Design the main half of a robot's upper arm, which links shoulder joint and elbow joint. Origin: shoulder axis, along y, at the arm's mid-plane; z runs to the elbow axis at z 215. Sizes in mm.

- Shoulder reducer: output face at y 50, Ø54, eight M5 on 40; its Ø72 housing ends at y 47. The output's Ø24 centre is open to the grease.
- Elbow reducer: Ø84 flange seated at y 44, facing −y; Ø64 body outward; twelve M3 on 74.
- Between the two sides turn a Ø114 shoulder barrel and a Ø114 elbow barrel, both within y ±40.4.
- Elbow motor: 40 square, 38 across its bevelled corners behind a 5 mm flange, 102 long, axis at x 8.2, z 110.3, from y 60 inward. Two plugs stand 6 out of its side toward the elbow. Its plate has M4 screws ±12 along the belt line and ±27 across it.
- A second side plate meets this part at y −43: M5 at (37, 96), (37, 141), (−33, 93), (−33, 133).
- Cover at y 60: M3 at x ±46, z 47 and 196.
- Zero pins, Ø3, pass through this part into the barrels: at x 0, z −53 for the shoulder and x 0, z 165 for the elbow.
- End stops: four rubber pads, 16 × 60 × 10, two for each joint, are glued to this part between the barrels. They meet the shoulder or the elbow a degree past the limits: shoulder ±110° from upright, elbow 95° up and 75° down. Each takes 14 J in 4 mm.
- Peak torque 107 N m at the shoulder, 54 at the elbow.
- 400 a year.

One piece has to carry both reducers in line and still leave room for a motor between the barrels. I make it a cheek with a hollow web standing on it, sand cast in A356.

The cheek is a tray open to the outside, with a 6 mm floor from y 43 to 49 and a rim at 60. The web's room opens to the other side. Both draw straight out of the sand, so no core is needed.

The web lies between the barrels and reaches to y −43, where the second side is screwed on. Its room takes the motor, which so costs the arm no extra length. Two rails carry the motor plate.

At the shoulder output the metal is 10 thick. Peak torque asks 107 / 0.020 / 0.15 / 8 = 4.5 kN of clamp from each M5, which class 12.9 screws give easily. An O-ring groove there keeps the reducer's grease in.

The model, in build123d:

```python
"""Upper arm."""

import math
from functools import cache
from typing import NamedTuple
from build123d import *

UPPER_ARM = 215
DRAFT = 1.2
WALL = 5
STOCK = 2
LEAD = 0.5  # lead-in of bores and spigots
ZERO_PIN = 3
PITCH = {3: 0.5, 4: 0.7, 5: 0.8, 6: 1, 8: 0.75, 12: 1}  # M8 and M12 are fine threads
CLEAR = {3: 3.4, 4: 4.5, 5: 5.5, 6: 6.6}
GROOVE_WIDTH = 2
GROOVE_DEPTH = 1.15
ORINGS = {"J2": 60, "J2 motor": 50, "J2 output": 27, "J6": 37, "J6 motor": 34}  # bores; this part has the groove for "J2 output"


class Unit(NamedTuple):
    """Strain wave reducer. Its flange seats on z = 0, the output looks up and the input down."""
    od: float
    flange: float
    pcd: float
    screws: int
    screw: int
    body: float
    below: float
    above: float
    out: float
    out_pcd: float
    out_screws: int
    out_screw: int
    end: float = 0
    bore: float = 0
    shaft: float = 0
    end_d: float = 0
    end_pcd: float = 0


class Belt(NamedTuple):
    """HTD 3M stage with two equal pulleys."""
    teeth: int
    length: float
    width: float

    @property
    def radius(self):
        return self.teeth * BELT_PITCH / (2 * math.pi)

    @property
    def centres(self):
        return (self.length - self.teeth * BELT_PITCH) / 2


J2_UNIT = Unit(93, 10, 82, 8, 5, 56, 3, 38, 54, 40, 8, 5)
J3_UNIT = J4_UNIT = Unit(84, 7, 74, 12, 3, 64, 28.5, 20, 54, 40, 12, 3, end=35.5, bore=19, shaft=24, end_d=32, end_pcd=25.5)
J2_BODY, NOSE_OUT = 72, 3  # round the J2 unit's roller bearing; how far an output stands out of its housing
BELT_PITCH = 3
J3_BELT = Belt(40, 330, 6)
J2_SEAT = 12
J2_ZERO = (0, -53)
LOW_END, TOP_END, WAIST = 62, 58, 760  # radii of the ends and of the hollow back
CHEEK_IN, CHEEK_FLOOR, CHEEK_OUT = 43, 49, 60
WEB = [(46, 89, 5), (46, 136, 3), (59, 146, 1), (45.5, 153.8, 1), (-42, 143.9, 1.5), (-42, 87, 2), (-8, 62.5, 7), (8, 62.5, 7)]  # four of its faces carry the stop pads, and lie square to what these meet
WEB_WALL = 8
WEB_SCREWS = [(37, 96), (37, 141), (-33, 93), (-33, 133)]
ARM_SCREWS = [(x, z) for x in (-46, 46) for z in (47, 196)]
J3_SEAT, J3_TILT, J3_ZERO = 44, 4.5, (0, -50)
J3_MOTOR = (J3_BELT.centres * math.sin(math.radians(J3_TILT)), UPPER_ARM - J3_BELT.centres * math.cos(math.radians(J3_TILT)))
PLATE_SLOTS = [(u, v) for u in (-12, 12) for v in (-27, 27)]
WAYS = {"+X": Vector(1, 0, 0), "-X": Vector(-1, 0, 0), "+Y": Vector(0, 1, 0), "-Y": Vector(0, -1, 0), "+Z": Vector(0, 0, 1), "-Z": Vector(0, 0, -1)}
CENTRE = [(0, 0)]


def tan(degrees):
    return math.tan(math.radians(degrees))


def point(way, level, spot=(0, 0)):
    """The point at that level of an axis; spot gives the other two coordinates, in their usual order."""
    return Vector(*{"X": (level, *spot), "Y": (spot[0], level, spot[1]), "Z": (*spot, level)}[way[1]])


def seat(way, level, spot=(0, 0), toward=None):
    """The place whose z axis looks that way."""
    return Plane(point(way, level, spot), x_dir=toward or ((0, 1, 0) if way[1] == "X" else (1, 0, 0)), z_dir=WAYS[way]).location


def circle_of(pcd, count, centre=(0, 0), start=None):
    first = 180 / count if start is None else start
    turns = [math.radians(first + 360 * k / count) for k in range(count)]
    return [(centre[0] + pcd / 2 * math.cos(t), centre[1] + pcd / 2 * math.sin(t)) for t in turns]


def shifted(spots, centre, turn=0):
    c, s = math.cos(math.radians(turn)), math.sin(math.radians(turn))
    return [(centre[0] + u * c - v * s, centre[1] + u * s + v * c) for u, v in spots]


def outline(corners):
    """A sketch through corners (u, v) or (u, v, radius)."""
    with BuildSketch() as sketch:
        with BuildLine():
            Polyline(*[c[:2] for c in corners], close=True)
        make_face()
        for corner in (c for c in corners if len(c) > 2):
            fillet(sketch.vertices().sort_by_distance((*corner[:2], 0))[0], corner[2])
    return sketch.sketch


def oblong(u0, u1, v0, v1, radius=0):
    return outline([(u, v, radius) if radius else (u, v) for u, v in ((u0, v0), (u1, v0), (u1, v1), (u0, v1))])


def sector(radii, first, last):
    """A piece of a ring, between two angles."""
    (r0, r1), at = radii, lambda r, turn: Vector(r, 0).rotate(Axis.Z, turn)
    with BuildSketch() as sketch:
        with BuildLine():
            for r in radii:
                CenterArc((0, 0), r, first, last - first)
            for turn in (first, last):
                Line(at(r0, turn), at(r1, turn))
        make_face()
    return sketch.sketch


def bow(radii, half, corner=0):
    """A piece of a ring on -x, so many degrees to each side."""
    with BuildSketch() as sketch:
        add(sector(radii, 180 - half, 180 + half))
        if corner:
            fillet(sketch.vertices(), corner)
    return sketch.sketch


def upright(sketch, z0, z1):
    """A plan outline, drawn from z0 up to z1."""
    return Solid.extrude(Plane.XY.offset(z0) * sketch.face(), (0, 0, z1 - z0))


def slab(sketch, y0, y1, draft=DRAFT):
    """A side outline (x, z), drawn from y0 to y1 and narrowing by the draft."""
    face = sketch.face() if sketch.face().normal_at().Z > 0 else -sketch.face()
    long = (0, 0, abs(y1 - y0))
    solid = Plane.XZ.offset(-y0) * (Solid.extrude_taper(face, long, draft) if draft else Solid.extrude(face, long))
    return solid if y1 < y0 else solid.mirror(Plane.XZ.offset(-y0))


def boss(way, start, end, d, spot=(0, 0), draft=0):
    """A round boss from one level of an axis to another."""
    plane, long = Plane(point(way, start, spot), z_dir=point(way, end - start)), abs(end - start)
    return Solid.make_cone(d / 2, d / 2 - long * tan(draft), long, plane) if draft else Solid.make_cylinder(d / 2, long, plane)


def turned(profile, way="+Z"):
    """A half section (radius, level), turned about an axis."""
    with BuildPart() as part:
        with BuildSketch(Plane.XZ):
            add(outline(profile))
        revolve(axis=Axis.Z)
    return part.part if way == "+Z" else seat(way, 0) * part.part


class Cut(NamedTuple):
    """A machined feature. The tool comes from `way`, and cuts from the level `top` to the level `floor` at each spot.

    face: all above the floor. bore: a round pocket. spot: a spot face. ring: from d out to `size`, round a spigot or as a groove.
    pocket: size = (length, width, corner). trough: size = (radii, degrees to each side of -x, corner). flats: two, d apart.
    hole, tap, ream: d is the nominal size; size = (diameter, depth) of a counterbore.
    """
    kind: str
    name: str
    way: str
    top: float
    floor: float
    d: float = 0
    spots: list = CENTRE
    size: object = None
    fit: bool = False
    through: bool = False

    @property
    def depth(self):
        return abs(self.top - self.floor)

    @property
    def drill(self):
        return {"tap": self.d - PITCH.get(self.d, 0), "ream": round(self.d - 0.2, 1)}.get(self.kind, self.d)

    @property
    def drilled(self):
        """Depth of the drill's full diameter."""
        return self.depth + (0.5 if self.through else {"tap": 3 * PITCH.get(self.d, 0), "ream": 1}.get(self.kind, 0))


def face_off(name, way, level):
    return Cut("face", name, way, level, level)


def oring_groove(seal, way, level):
    bore = ORINGS[seal] - 0.5
    return Cut("ring", f"{seal} O-ring groove", way, level, level - GROOVE_DEPTH * sum(WAYS[way]), bore, size=bore + 2 * GROOVE_WIDTH)


def cutter(cut):
    """What a cut takes away, with its mouth on z = 0."""
    r, deep, clear = cut.d / 2, cut.depth, 250
    if cut.kind in ("face", "pocket"):
        long, wide, corner = cut.size or (800, 800, 1)
        with BuildPart() as block:
            with BuildSketch(Plane.XY.offset(-deep)):
                RectangleRounded(long, wide, corner)
            extrude(amount=clear)
        return block.part
    if cut.kind == "trough":
        return upright(bow(*cut.size), -deep, clear)
    if cut.kind == "flats":
        return Part([upright(oblong(-clear, clear, *sorted((side * r, side * clear))), -deep, clear) for side in (-1, 1)])
    if cut.kind == "ring":
        inside = [(r - 2 * LEAD, LEAD), (r, -LEAD)] if cut.fit else []
        return turned([(r, -deep), (cut.size / 2, -deep), (cut.size / 2, clear), (r, clear), *([(r, LEAD)] if cut.fit else []), *inside])
    if cut.kind in ("bore", "spot"):
        deep += cut.through
        mouth = [(r, -LEAD), (r + 2 * LEAD, LEAD), (r, LEAD)] if cut.fit else []
        return turned([(0, -deep), (r, -deep), *mouth, (r, clear), (0, clear)])
    tip = [(0, -cut.drilled - cut.drill / 2 * tan(20)), (cut.drill / 2, -cut.drilled)]
    step = [] if cut.kind == "hole" else [(r, -cut.drilled)] if cut.through else [(cut.drill / 2, -deep), (r, -deep)]
    mouth = [(r, -cut.size[1]), (cut.size[0] / 2, -cut.size[1]), (cut.size[0] / 2, 4)] if cut.size else [(r, 4)]
    return turned([*tip, *step, *mouth, (0, 4)])


def cutters(cuts):
    """The cutters of a list of cuts, each in its place."""
    return [seat(cut.way, cut.top, spot) * tool for cut in cuts for tool in [cutter(cut)] for spot in cut.spots]


J2_OUT = J2_SEAT + J2_UNIT.above
J3_AT = (0, UPPER_ARM)
J3_PLATE_SCREWS = shifted(PLATE_SLOTS, J3_MOTOR, 90 + J3_TILT)
UPPER_ARM_CUTS = [
    face_off("rim", "+Y", CHEEK_OUT),
    Cut("tap", "cover", "+Y", CHEEK_OUT, CHEEK_OUT - 8, 3, ARM_SCREWS),
    Cut("tap", "motor plate", "+Y", CHEEK_OUT, CHEEK_OUT - 10, 4, J3_PLATE_SCREWS),
    Cut("hole", "J2 output", "+Y", CHEEK_OUT, CHEEK_IN, CLEAR[5], circle_of(J2_UNIT.out_pcd, J2_UNIT.out_screws), through=True),
    Cut("ream", "J3 zero hole", "+Y", CHEEK_FLOOR, CHEEK_IN, ZERO_PIN, shifted([J3_ZERO], J3_AT), through=True),
    face_off("web end", "-Y", -CHEEK_IN),
    Cut("bore", "J2 housing room", "-Y", CHEEK_IN, J2_OUT - NOSE_OUT + 0.6, J2_BODY + 4),
    Cut("bore", "J2 pilot", "-Y", J2_OUT - NOSE_OUT + 0.6, J2_OUT, J2_UNIT.out, fit=True),
    oring_groove("J2 output", "-Y", J2_OUT),
    Cut("ream", "J2 zero hole", "-Y", CHEEK_IN, CHEEK_FLOOR + 1, ZERO_PIN, [J2_ZERO], through=True),
    Cut("bore", "J3 seat", "-Y", CHEEK_IN, J3_SEAT, J3_UNIT.od + 2, [J3_AT]),
    Cut("bore", "J3 bore", "-Y", J3_SEAT, CHEEK_OUT - 4, J3_UNIT.body, [J3_AT], fit=True, through=True),
    Cut("tap", "J3 reducer", "-Y", J3_SEAT, J3_SEAT + 6.5, J3_UNIT.screw, circle_of(J3_UNIT.pcd, J3_UNIT.screws, J3_AT)),
    Cut("tap", "support cheek", "-Y", -CHEEK_IN, 15 - CHEEK_IN, 5, WEB_SCREWS),
]


def arm_outline(inset=0):
    """Two round ends, a straight front and a hollow back."""
    low, top, back = LOW_END - inset, TOP_END - inset, WAIST + inset
    height = ((low + back) ** 2 - (top + back) ** 2 + UPPER_ARM ** 2) / (2 * UPPER_ARM)
    centre, j3 = Vector(-math.sqrt((low + back) ** 2 - height ** 2), height), Vector(*J3_AT)
    front = Vector(1, 0).rotate(Axis.Z, math.degrees(math.asin((low - top) / UPPER_ARM)))
    below, above = centre.normalized() * low, j3 + (centre - j3).normalized() * top
    with BuildSketch() as sketch:
        with BuildLine():
            Line(front * low, j3 + front * top)
            ThreePointArc(j3 + front * top, j3 + Vector(0, top), above)
            ThreePointArc(above, centre + Vector(back, 0), below)
            ThreePointArc(below, (0, -low), front * low)
        make_face()
    return sketch.sketch


def cheek(side, inner, reach=(11, 11)):
    """A tray, open to the outside, with the bosses for its cover's screws; the lower and the upper reach so far in."""
    top = side * (CHEEK_OUT + STOCK)
    with BuildPart() as tray:
        add(slab(arm_outline(), side * inner, top))
        hollow = slab(arm_outline(WALL), top + side, side * CHEEK_FLOOR, 3)
        add(hollow.fillet(3, hollow.faces().sort_by(Axis.Y)[0 if side > 0 else -1].edges()), mode=Mode.SUBTRACT)
        for x, z in ARM_SCREWS:
            add(slab(oblong(*sorted((x - math.copysign(reach[z > UPPER_ARM / 2], x), x + (12 if x > 0 else -9))), z - 6, z + 6, 4), side * (CHEEK_FLOOR - 1), top, 3))
    return tray.part


@cache
def upper_arm_body():
    top, end, (mx, mz) = CHEEK_OUT + STOCK, -CHEEK_IN - STOCK, J3_MOTOR
    with BuildPart() as body:
        add(cheek(1, CHEEK_IN))
        add(slab(outline(WEB), CHEEK_IN, end))
        fillet(body.faces().filter_by(Plane.XZ).sort_by(Axis.Y)[1].inner_wires()[0].edges(), 2.5)
        add(boss("+Y", CHEEK_FLOOR - 1, CHEEK_OUT - 6, J2_BODY + 16, draft=15))
        add(boss("+Y", CHEEK_FLOOR - 1, top, J2_UNIT.out + 6, draft=3))
        add(boss("+Y", CHEEK_FLOOR - 1, CHEEK_OUT - 4, J3_UNIT.od + 2, J3_AT, 5))
        for side in (-1, 1):  # rails for the motor plate
            add(slab(Pos(mx, mz) * Rot(0, 0, J3_TILT) * oblong(side * 28 - 6.5, side * 28 + 6.5, -20, 20, 4), CHEEK_FLOOR - 1, top, 3))
        add(boss("+Y", top + 1, CHEEK_IN, J3_UNIT.body - 2 * STOCK, J3_AT, 2), mode=Mode.SUBTRACT)
        add(slab(Pos(mx, mz) * Rot(0, 0, J3_TILT) * oblong(-22.5, 22.5, -24, 30, 4), top + 1, CHEEK_IN, 2), mode=Mode.SUBTRACT)
        with BuildSketch(mode=Mode.PRIVATE) as room:
            add(outline([corner[:2] for corner in (WEB[0], (WEB[0][0], WEB[3][1]), *WEB[4:])]))
            offset(amount=1.5 - WEB_WALL, kind=Kind.INTERSECTION)
            with Locations(*WEB_SCREWS):
                Circle(6.5, mode=Mode.SUBTRACT)
            fillet(room.vertices(), 2.5)
        add(slab(room.sketch, end, CHEEK_IN), mode=Mode.SUBTRACT)
    return body.part


blank = upper_arm_body()
cuts = UPPER_ARM_CUTS

with BuildPart() as part:
    add(blank)
    for cut in cuts:
        add(cutters([cut]), mode=Mode.SUBTRACT)

result = part.part
```
